Design the pressing lever that takes the hand's force in a compound stapler. Datum: its pivot, a 6 mm pin; x along the lever, z square to it.

- **Pivot:** fixed bracket 20.8 mm wide, with a 1.6 mm washer on each side.
- **Toggle link:** 20.8 mm wide, hung between the lever's sides on a 6 mm pin at x 47.6, z 5.6.
- **Hand cover:** sits on top at z 16.6, held by M3 screws from above at x 147.6 and 175.6, which reach 4 mm below that face.
- **Driver arm:** 24.2 mm wide, hinged at x 0.8, z −20.2 at rest. Its upper edges then run from x 22, z −18 to x 58, z −4. It moves between the lever's sides, and edges must never meet and catch.

The hand presses with 170 N at x 160. From rest the lever swings 24° down and 88° back; the arm swings 14.6° down and 65° back. Indoors; 100,000 a year.

The lever has to be stiff, straddle the arm and carry the cover, so it is an inverted channel of 2 mm sheet. It is 28.6 mm wide outside, which leaves 0.2 mm a side over the arm and 0.3 mm a side over the washers.

Its walls are deepest near the link pin and taper to 8 mm at the front, as the bending does. At x 66 the moment is 170 × 94 = 16 N·m. The two walls, 23 mm deep there, have a modulus of 353 mm³ even without the web, so the stress is 45 MPa. Plain DC01 is enough.

Below the link pin each wall carries a rounded lobe. It keeps the lever's walls lapped over the arm's, so they pass like scissor blades and their edges don't meet.

Collars drawn 1.3 mm down at both screws give 3.3 mm of thread in 2 mm sheet. A progressive die makes the lever, and it is painted with the threads masked.

CAD program (OpenSCAD, mm):

```openscad
/*
Lever. Its origin lies 25.6 ahead of the pivot and 1.1 above it, so x here is the brief's less 25.6, and z the brief's less 1.1.

TOP_PIN (the pivot) and LEVER_AT (the origin) are places in the whole stapler, with the lever at rest.
*/

$fn = 96;

TOP_PIN = [27, 0, 57];
PIN_HOLE = 6.2;
LEVER_AT = [51, 0, 66];
LEVER_TILT = 18;
LINK_ON_LEVER = [22, 4.5];
COLLAR = 1.3;
LEVER_T = 2;
LEVER_R = 1.5;
LEVER_HALF = 14.3;
LEVER_TOP = 15.5;
LEVER_ENDS = [-12, 160];  // with the pins' play taken up its web ends the stroke 3 above the arm
LEVER_LOBE = [15, -19, 15];  // tip and radius: it keeps each wall 5 or more over the arm's, from full stroke to wide open
COVER_SCREWS = [122, 150];
eps = 0.01;

// A point as seen from a piece at that place, tilted nose up about its origin.
function seen_from(at, tilt, point) =
    let (d = point - at)
    [d.x * cos(tilt) + d.z * sin(tilt), d.y, d.z * cos(tilt) - d.x * sin(tilt)];

function unit(v) = v / norm(v);

// The arc that rounds corner p between its neighbours a and b.
function corner_arc(a, p, b, radius) =
    let (
        u = unit(a - p),
        v = unit(b - p),
        half_angle = acos(u * v) / 2,
        centre = p + unit(u + v) * radius / sin(half_angle),
        from = p + u * radius / tan(half_angle) - centre,
        start = atan2(from.y, from.x),
        sweep = sign(cross(v, u)) * (180 - 2 * half_angle),
        steps = ceil($fn * abs(sweep) / 360)
    )
    [for (i = [0:steps]) centre + radius * [cos(start + sweep * i / steps), sin(start + sweep * i / steps)]];

// An outline from clockwise corners [x, y] or [x, y, radius].
function outline(corners) =
    let (n = len(corners), points = [for (c = corners) [c.x, c.y]])
    [for (i = [0:n - 1])
        each len(corners[i]) == 3
            ? corner_arc(points[(i + n - 1) % n], points[i], points[(i + 1) % n], corners[i][2])
            : [points[i]]];

// A block with rounded top corners, its top at y = top.
module section(half, top, depth, radius) {
    translate([-half, top - depth])
        offset(r = radius) offset(delta = -radius)
            square([2 * half, depth]);
}

// A channel along x with that side view. The outer face of its web lies at z = web, and the walls point down.
module channel(side, half, web, t, radius) {
    intersection() {
        rotate([90, 0, 90])
            linear_extrude(height = 400, center = true)
                difference() {
                    section(half, web, 90, radius + t);
                    section(half - t, web - t, 100, radius);
                }
        rotate([90, 0, 0])
            linear_extrude(height = 2 * (half + 1), center = true)
                polygon(outline(side));
    }
}

rear = LEVER_ENDS[0];
front = LEVER_ENDS[1];
pin = seen_from(LEVER_AT, LEVER_TILT, TOP_PIN);
pin_x = pin.x;
pin_z = pin.z;
free = LEVER_TOP - LEVER_T - LEVER_R - 0.4;
eye = 8;

module lever() {
    channel([
        [rear, LEVER_TOP],
        [front, LEVER_TOP],
        [front, LEVER_TOP - 8, 3],
        [40, -8, 20],
        LEVER_LOBE,
        [pin_x + 2, pin_z - eye - 2, 7],
        [pin_x - eye, pin_z - eye / 2, 7],
        [pin_x - eye, pin_z + eye - 2, 7],
        [rear, free, 1]
    ], LEVER_HALF, LEVER_TOP, LEVER_T, LEVER_R);
}

module cross_holes() {
    for (p = [[pin_x, pin_z], LINK_ON_LEVER])
        translate([p.x, 0, p.y])
            rotate([90, 0, 0])
                cylinder(h = 40, d = PIN_HOLE, center = true);
}

// collars round the screw holes, under the web
module collars() {
    for (x = COVER_SCREWS)
        translate([x, 0, LEVER_TOP - LEVER_T - COLLAR])
            cylinder(h = COLLAR + eps, d = 3 + LEVER_T);
}

module screw_holes() {
    for (x = COVER_SCREWS)
        translate([x, 0, LEVER_TOP - LEVER_T])
            cylinder(h = 2 * (COLLAR + LEVER_T), d = 3, center = true);
}

difference() {
    union() {
        difference() {
            lever();
            cross_holes();
        }
        collars();
    }
    screw_holes();
}
```
